Design a folding propeller blade for a washing drone, used in pairs on rotors that turn anticlockwise seen from above. The blade's pivot is the datum and lies 32 mm from the rotor's axis. A bronze bush, 12 mm outside and 10 mm long, goes into the root, between two nylon washers 24 mm across. Toward the axis, a post of the hub stands 17 mm from the pivot. Each pair hovers with 74 N of thrust at 2,700 rpm and must stand 4,200 rpm. Rotor axes are 1,054 mm apart, and tips of neighbours should stay 100 mm clear. It flies through spray and grit. 1,200 a year.

1,200 a year of one twisted shape repays a mould, so I use PA6-GF30. The tip lies 408 mm from the pivot, which makes an 880 mm propeller and leaves 174 mm between neighbours.

The chord is widest at 110 mm out: 66 mm seen from above, 69 mm along its 18° slope. Pitch falls from 19° near the neck to 6° at the tip. Each section is sheared to its pitch, not rotated, so both edges lie on the mould's parting. The trailing edge is 1.3 mm thick, so that it fills.

About 90 g centred 0.19 m from the axis pulls 3.3 kN at 4,200 rpm. The root is 10 mm thick with a 16 mm radius, 1 mm clear of the post. It is cored from both faces to a 3.8 mm web with 3.2 mm walls, to avoid sinks. Some 155 mm² remains beside the bush: 21 MPa on average, with peaks a few times that. Two ribs run unbroken from the eye through the neck to carry the pull.

CAD program (build123d, mm):

```python
"""Blade CCW."""

import functools
import math
from build123d import *

ROOT_R = 16
ROOT_L = 24
ROOT_T = 10
ROOT_FAIRING = (24, 10)  # long, degrees
BLADE_BUSH = (8.05, 12, ROOT_T)
BLADE_WALL, BLADE_RIB = 3.8, 3.2  # the root is cored from both faces, under its washers, and the neck from below, between two ribs that run unbroken from the eye into the blade
NECK_POCKET, NECK_RIBS = [(ROOT_L, -9), (48, -12.5), (100, -11), (100, 17), (48, 15.5), (ROOT_L, 11.5)], (-3, 5.5)
BLADE_LAND, MOULD_DRAFT = 1.3, 1.5  # the trailing edge's thickness
BLADE_ROWS = [(ROOT_L - 3, 14.5, -14.5, 0, 9, 0.5), (30, 15.5, -16, 2, 9, 0.5), (48, 19, -23, 11, 7.6, 0.6), (75, 24, -35, 19, 5.6, 0.8), (110, 27, -39, 18, 4.4, 0.9),
              (160, 27, -34, 14, 4.4, 0.8), (215, 25, -27, 11, 4.2, 0.75), (270, 23, -21, 9.5, 3.8, 0.75), (320, 20, -17, 8, 3.2, 0.75), (360, 17, -14, 7, 2.8, 0.75),
              (388, 11, -13, 6.5, 2.4, 0.7), (408, -4, -12, 6, 1.9, 0.6)]


def span(x0, x1, y0, y1, mode=Mode.ADD):
    """A rectangle between its sides."""
    with Locations(((x0 + x1) / 2, (y0 + y1) / 2)):
        Rectangle(abs(x1 - x0), abs(y1 - y0), mode=mode)


def on_circle(sketch, radius):
    """The corners where ribs meet a round section."""
    inner = [v for v in sketch.vertices() if abs(math.hypot(v.X, v.Y) - radius) < 1e-3]
    return [v for v in inner if abs(v.Y) > 1e-3]


def aerofoil(row, hand):
    """A blade's section. It is sheared to its pitch, so that its edges lie on the mould's parting."""
    x, nose, tail, pitch, thick, above = row
    shares = [(k / 8) ** 2 for k in range(9)]

    def point(u, part):
        y = nose + (tail - nose) * u
        full = 2.969 * math.sqrt(u) - 1.26 * u - 3.516 * u ** 2 + 2.843 * u ** 3 - 1.036 * u ** 4
        return Vector(x, hand * y, y * math.tan(math.radians(pitch)) + part * (thick - BLADE_LAND / 2) * full + math.copysign(BLADE_LAND / 2, part) * math.sqrt(u))

    points = [point(u, above) for u in shares[::-1]] + [point(u, above - 1) for u in shares[1:]]
    return Wire([Edge.make_spline(points, parameters=list(range(len(points)))), Edge.make_line(points[-1], points[0])])


@functools.cache
def blade_loft(hand):
    return Solid.make_loft([aerofoil(row, hand) for row in BLADE_ROWS])


@functools.cache
def neck_pocket(hand):
    """Its floor follows the blade's back."""
    with BuildPart() as pocket:
        with BuildSketch(Plane.XY.offset(ROOT_T / 2)) as plan:
            Polygon(*[(x, hand * y) for x, y in NECK_POCKET[::hand]], align=None)
            for y in NECK_RIBS:
                span(0, BLADE_ROWS[-1][0], hand * y - BLADE_RIB / 2, hand * y + BLADE_RIB / 2, mode=Mode.SUBTRACT)
            fillet(plan.vertices(), 2)
        extrude(plan.sketch, -2 * ROOT_T, taper=-MOULD_DRAFT / 2)
        with Locations((0, 0, -BLADE_WALL)):
            add(blade_loft(hand), mode=Mode.INTERSECT)
    return pocket.part


@functools.cache
def make_blade(hand):
    """x runs from the pivot to the tip. Hand 1 turns anticlockwise, seen from above."""
    with BuildPart() as blade:
        with BuildSketch() as root:
            Circle(ROOT_R)
            span(0, ROOT_L, -ROOT_R, ROOT_R)
        extrude(root.sketch, ROOT_T / 2, both=True, taper=MOULD_DRAFT)
        with BuildSketch(Plane.YZ.offset(ROOT_L - 0.5)) as end:  # the root is faired into the neck
            flank = ROOT_R - 0.1 - ROOT_T / 2 * math.tan(math.radians(MOULD_DRAFT))
            Polygon(*[(side * y, side * z) for side in (1, -1) for y, z in ((flank, -ROOT_T / 2), (ROOT_R - 0.1, 0), (flank, ROOT_T / 2))], align=None)
        extrude(end.sketch, ROOT_FAIRING[0], taper=ROOT_FAIRING[1])
        with BuildSketch() as cored:
            rim, run_out = ROOT_R - BLADE_RIB, ROOT_L + ROOT_FAIRING[0]
            Circle(rim)
            span(0, run_out, -rim, rim)
            Circle(BLADE_BUSH[1] / 2 + BLADE_RIB, mode=Mode.SUBTRACT)
            for y in NECK_RIBS:
                span(0, run_out, hand * y - BLADE_RIB / 2, hand * y + BLADE_RIB / 2, mode=Mode.SUBTRACT)
            fillet(on_circle(cored.sketch_local, BLADE_BUSH[1] / 2 + BLADE_RIB), 2)
        for side in (-1, 1):
            extrude(Pos(0, 0, side * ROOT_T / 2) * cored.sketch, (ROOT_T - BLADE_WALL) / 2, dir=(0, 0, -side), taper=MOULD_DRAFT, mode=Mode.SUBTRACT)
        add(blade_loft(hand))
        add(neck_pocket(hand), mode=Mode.SUBTRACT)
        Hole(BLADE_BUSH[1] / 2)
    return blade.part


result = make_blade(1)
```
